One side of a robot's forearm is open, and this piece closes it over a motor, a switch and wires. The side is flat. Along x it runs from 43 to 277 mm, 80 mm high as far as x = 102, then tapering to a round end of 29.5 mm radius about x = 247.5. Out of that face the motor stands 8 mm, and the wires up to 12 mm. The forearm has six M3 threads in the face, at x = 52, 142 and 224 mm and 34, 30.5 and 25 mm above and below the middle line. The cover bears only knocks, but the motor warms it by some 20 K in a 30 °C room. It comes off for service. Make 20 a year.

It carries no load, so a thin shell will do: 2.4 mm of PETG, which stands the motor's warmth. The mating face gives the outline. A depth of 16 mm leaves 13.6 mm inside, enough for the wires and 5.6 mm behind the motor for air.

It is printed with its rim on the bed, so the face that meets the forearm is flat. The roof then hangs 13.6 mm above the bed and is up to 75 mm wide inside, so it needs support under it, which comes out through the open side. The outer edge is rounded to 12 mm, except at the straight root.

Each of the six screws passes a solid column 10 mm wide that runs out into the wall, so it clamps 8 mm of plastic and doesn't bend the shell. The heads sit in counterbores. These break out through the rounded edge and would leave knife edges there, which don't print; their mouths are rounded to 0.8 mm.

CAD program (build123d, mm):

```python
"""Near forearm cover. The face that meets the forearm lies at y = -36, and the cover stands out from it toward -y.
The middle line is at z = 0."""

import math
from dataclasses import dataclass, replace
from build123d import *

HERE, CUT = Location(), Mode.SUBTRACT
X = Vector(1, 0, 0)
Y = Vector(0, 1, 0)
SIDES = (-1, 1)


def facing(origin, way, across=None):
    """A place whose z points along way."""
    return Plane(origin, x_dir=across or (Y if abs(Vector(way).X) > 0.9 else X), z_dir=way).location


def polar(radius, angle):
    return radius * math.cos(math.radians(angle)), radius * math.sin(math.radians(angle))


def many(things):
    return things if isinstance(things, list) else [things]


@dataclass
class Fixing:
    """Screws whose heads bear on the seats, z pointing outward. Their heat-set inserts begin grip below."""
    d: float
    length: float
    grip: float
    seats: list
    insert: float = 6
    sunk: bool = False

    def on(self, frames):
        return replace(self, seats=[frame * seat for frame in many(frames) for seat in self.seats])


SUNK_HEAD = 6.72
CLEARANCE = {2: 2.4, 3: 3.4, 4: 4.5, 6: 6.6}  # ISO 273, medium
COUNTERBORE = {2: 4.4, 3: 6.2, 4: 8, 6: 14}
COVER_COLUMN = 10  # round each screw of a cover
COVER_LIP = 0.8  # the mouths of a cover's counterbores are rounded, as a knife edge doesn't print
FORE_ROOT, FORE_CREASE, FORE_HALF_HEIGHT, FORE_TIP_AT, FORE_TIP = 43, 102, 40, 247.5, 29.5
FORE_HALF, FORE_OUT, FORE_WALL, FORE_ROUND = 36, 52, 2.4, {-1: 12, 1: 6}
FORE_HOLES = [(x, up * z) for x, z in ((52, 34), (142, 30.5), (224, 25)) for up in SIDES]
FORE_SCREWS = {side: Fixing(3, grip + 4, grip, [facing((x, side * (FORE_HALF + grip), z), Y * side) for x, z in FORE_HOLES], 5)
               for side, grip in ((-1, 8), (1, 12))}


def boss(seats, d, z0, z1, mode=Mode.ADD):
    """A cylinder from z0 to z1 along the z of each seat."""
    with Locations(*[seat * Pos(0, 0, (z0 + z1) / 2) for seat in many(seats)]):
        Cylinder(d / 2, abs(z1 - z0), mode=mode)


def bore(seats, d, z0, z1):
    boss(seats, d, z0, z1, CUT)


def turned(profile, seat=HERE, mode=Mode.ADD):
    """A profile of (radius, z) revolved about the z of the seat."""
    with BuildPart(mode=Mode.PRIVATE) as ring:
        with BuildSketch(Plane.XZ):
            Polygon(*profile, align=None)
        revolve(axis=Axis.Z)
    add([place * ring.part for place in many(seat)], mode=mode)


def across(sketch, y0, y1, mode=Mode.ADD):
    """A sketch in (x, z), extruded from y0 to y1."""
    extrude(Plane.XZ.offset(-y0) * sketch, abs(y1 - y0), dir=(0, y1 - y0, 0), mode=mode)


def outermost(builder, side):
    """The edges of the face that lies furthest toward that side."""
    return builder.faces().sort_by(Axis((0, 0, 0), Y * side))[-1].edges()


def screw_holes(fixing, head_room=0):
    """The clearance holes of a fixing, counterbored head_room deep."""
    bore(fixing.seats, CLEARANCE[fixing.d], -fixing.grip - 0.3, 0)
    if fixing.sunk:
        turned([(0, 1), (SUNK_HEAD / 2, 1), (SUNK_HEAD / 2, 0), (0, -SUNK_HEAD / 2)], fixing.seats, CUT)
    if head_room:
        bore(fixing.seats, COUNTERBORE[fixing.d], 0, head_room)


def slot(start, end, width):
    with BuildSketch() as outline:
        SlotCenterPoint((Vector(start) + Vector(end)) / 2, end, width)
    return outline.sketch


def cover_holes(cover, screws, depth):
    """Counterbores that run out through the rounded rim."""
    screw_holes(screws)
    bore(screws.seats, COUNTERBORE[screws.d], 0, depth)
    seat, radius = abs(screws.seats[0].position.Y), COUNTERBORE[screws.d] / 2
    walls = [face for face in cover.faces().filter_by(GeomType.CYLINDER) if abs(face.bounding_box().size.X - 2 * radius) < 0.01]
    fillet([edge for wall in walls for edge in wall.edges() if all(abs(end.Y) > seat + 0.1 for end in edge.vertices())], COVER_LIP)


def forearm_outline(inset=0):
    height, tip = FORE_HALF_HEIGHT - inset, FORE_TIP - inset
    run = FORE_TIP_AT - FORE_CREASE
    taper = math.degrees(math.atan2(height, run) - math.asin(tip / math.hypot(height, run)))
    dx, z = polar(tip, 90 - taper)
    with BuildSketch() as outline:
        with BuildLine():
            Polyline((FORE_TIP_AT + dx, z), (FORE_CREASE, height), (FORE_ROOT + inset, height), (FORE_ROOT + inset, -height),
                     (FORE_CREASE, -height), (FORE_TIP_AT + dx, -z))
            ThreePointArc((FORE_TIP_AT + dx, -z), (FORE_TIP_AT + tip, 0), (FORE_TIP_AT + dx, z))
        make_face()
    return outline.sketch


def forearm_dome(side, inset):
    with BuildPart() as dome:
        across(forearm_outline(inset), side * FORE_HALF, side * (FORE_OUT - inset))
        fillet(outermost(dome, side).sort_by(Axis.X)[1:], FORE_ROUND[side] - inset)
    return dome.part


side = -1

screws = FORE_SCREWS[side]
with BuildPart() as room:
    add(forearm_dome(side, FORE_WALL))
    for x, z in FORE_HOLES:
        across(slot((x, z), (x, 2 * z), COVER_COLUMN), 0, side * FORE_OUT, CUT)
with BuildPart() as cover:
    add(forearm_dome(side, 0))
    add(room.part, mode=CUT)
    cover_holes(cover, screws, FORE_OUT - FORE_HALF)

result = cover.part
```
